Four nylon strings, pulling 150 N together for years, are anchored at this block on the 2 mm top of a concert ukulele; 20,000 are made a year. With the datum on the top's face under the middle of the saddle, and y towards the neck, the saddle is a blade 52.8 mm long, 2.9 thick and 6.6 high, 3.04 across its gripping ribs, whose crest must stand 9.6 mm above the top. The strings cross it at x = ±7 and ±21 and go down beside pins with a 3° taper, 4.8 mm thick at the block's upper face, at x = ±21, y = -8 and x = ±7, y = -12.5, through the top and a 2 mm plate beneath it. The block should hinder the top's vibration little and not catch the strumming hand.

The block has to spread 1.44 N m of tipping over the top without weighing it down. I rout it from walnut, with the grain along its length, on a flat sole 106 mm long and about 30 deep. The sole's area is over 2,000 mm², so the glue sees less than 0.1 MPa of shear.

The middle is 6.5 mm high. Beyond x = ±27 the wings curve down to under 3 mm, which saves weight and lets the top flex. The upper edges of the middle part are chamfered by 1.2 mm for the hand.

The saddle's slot is 53 x 3 mm with round ends from the cutter. Its floor is 3 mm above the sole, so the 6.6 mm blade reaches 9.6. The slot is 3.5 deep and has 4.5 mm of wood in front of it at the middle, below the chamfer.

The pin holes are cut after gluing, in one taper through block, top and plate. A countersink 5.8 mm wide eases the strings' turn towards the saddle. The two rows hardly share a line of grain, which lowers the risk of a split from hole to hole.

The part in CadQuery (millimetres):

```python
"""Bridge. Its origin lies on the sole, under the middle of the saddle."""

import math
import cadquery as cq

PLY = 2  # sides, top and a flat back
PLATE_T = 2
BRIDGE_H, WING_H, BRIDGE_FLAT, BRIDGE_BEVEL = 6.5, 2.5, 27, 1.2  # heights of the middle and of the wing's curve 1 beyond the tip; half the level middle's length; chamfer
BRIDGE_FRONT, BRIDGE_HORN, BRIDGE_TIP, BRIDGE_HIP, BRIDGE_BELLY = 6, (46, 9), (53, -11.5), (22, -16), -21.5
SADDLE_L = 53
SADDLE_T = 3
SADDLE_SEAT = 3
PINS = [(-21, -8), (-7, -12.5), (7, -12.5), (21, -8)]
PIN_D = 4.8
PIN_TAPER = 3
PIN_DEPTH, PIN_MOUTH = BRIDGE_H + PLY + PLATE_T, 5.8  # one taper, cut through the glued bridge, top and plate; a countersink eases the string's turn


def pin_radius(depth):
    """Of a pin's hole, at that depth under the bridge's face."""
    return PIN_D / 2 - depth * math.tan(math.radians(PIN_TAPER / 2))


def pin_holes():
    """From the top's face, under the middle of the saddle."""
    origin, down = cq.Vector(0, 0, 0), cq.Vector(0, 0, -1)
    bore = cq.Solid.makeCone(pin_radius(0), pin_radius(PIN_DEPTH), PIN_DEPTH, origin, down)
    mouth = cq.Solid.makeCone(PIN_MOUTH / 2, 0, PIN_MOUTH / 2, origin, down)
    hole = bore.fuse(mouth)
    return (
        cq.Workplane("XY", origin=(0, 0, BRIDGE_H))
        .pushPoints(PINS)
        .eachpoint(lambda loc: hole.moved(loc), True)
    )


def arc_middle(start, tangent, end):
    """Middle point of the arc that leaves start along tangent and reaches end."""
    arc = cq.Edge.makeTangentArc(cq.Vector(*start), cq.Vector(*tangent), cq.Vector(*end))
    middle = arc.positionAt(0.5)
    return middle.x, middle.y


def bridge_outline():
    (horn_x, horn_y), (tip_x, tip_y), (hip_x, hip_y) = BRIDGE_HORN, BRIDGE_TIP, BRIDGE_HIP
    # the belly's arc is level in the middle, so it turns by twice its chord's angle
    turn = 2 * math.atan2(hip_y - BRIDGE_BELLY, hip_x)
    mid_x, mid_y = arc_middle(BRIDGE_HIP, (math.cos(turn), math.sin(turn)), BRIDGE_TIP)
    return (
        cq.Workplane("XY")
        .moveTo(-hip_x, hip_y)
        .threePointArc((0, BRIDGE_BELLY), BRIDGE_HIP)
        .threePointArc((mid_x, mid_y), BRIDGE_TIP)
        .lineTo(horn_x, horn_y)
        .threePointArc((0, BRIDGE_FRONT), (-horn_x, horn_y))
        .lineTo(-tip_x, tip_y)
        .threePointArc((-mid_x, mid_y), (-hip_x, hip_y))
        .close()
    )


wing_start, wing_end = (BRIDGE_FLAT, BRIDGE_H), (BRIDGE_TIP[0] + 1, WING_H)
wing = (
    cq.Workplane("XZ")
    .moveTo(*wing_start)
    .threePointArc(arc_middle(wing_start, (1, 0), wing_end), wing_end)
    .lineTo(BRIDGE_TIP[0] + 1, 2 * BRIDGE_H)
    .lineTo(BRIDGE_FLAT, 2 * BRIDGE_H)
    .close()
    .extrude(-BRIDGE_BELLY, both=True)
)

saddle_slot = (
    cq.Workplane("XY", origin=(0, 0, SADDLE_SEAT))
    .slot2D(SADDLE_L, SADDLE_T)
    .extrude(BRIDGE_H)
)

bridge = (
    bridge_outline()
    .extrude(BRIDGE_H)
    .faces(">Z")
    .edges()
    .chamfer(BRIDGE_BEVEL)
    .cut(wing)
    .cut(wing.mirror("YZ"))
    .cut(saddle_slot)
    .cut(pin_holes())
)

result = bridge
```
